- Twelve of these stand in a turning magazine on a tablet tester, each keeping one sample apart from the others.
- Datum: the face that it stands on, which has a 44 mm hole under each position. The sample leaves through that hole when it reaches an outlet.
- A plate 6 mm thick on that face locates it in a 48.4 mm hole.
- Centres lie on a 98 mm radius, 30 degrees apart.
- A fixed lid hangs 48.5 mm above the datum, and the magazine must turn freely beneath it.
- Contents: about 60 g of tablets, up to 25 mm across and at least 1 mm thick.
- The operator should see which positions are still full.
- 720 a year.

The sample has to leave downward, so this is a tube with no floor. Clear acrylic lets the operator see what is inside.

It is sawn from stock tube, 48 mm outside with a 2 mm wall. That drops into the locating hole with 0.4 mm to spare, room for glue. The bore is 44 mm, the same as the hole below, so no ledge holds a tablet back. Neighbouring centres are 2 x 98 x sin 15° = 50.7 mm apart, leaving 2.7 mm between tubes.

The length is 47.5 mm, which puts the top 1 mm under the lid. That lets the magazine turn and lift slightly, yet it is no wider than the thinnest tablet. Alone, the tube holds 72 cm³, and the hole beneath adds to that.

Even at 720 a year I see no case for a mould: two square cuts finish the piece.

The part in OpenSCAD (millimetres):

```openscad
// Cup.

$fn = 96;

CUP = [48, 2, 47.5];

eps = 0.01;

// A length of tube along z.
module tube(d, wall, length) {
    difference() {
        cylinder(d = d, h = length);
        translate([0, 0, -eps])
            cylinder(r = d / 2 - wall, h = length + 2 * eps);
    }
}

tube(CUP[0], CUP[1], CUP[2]);
```
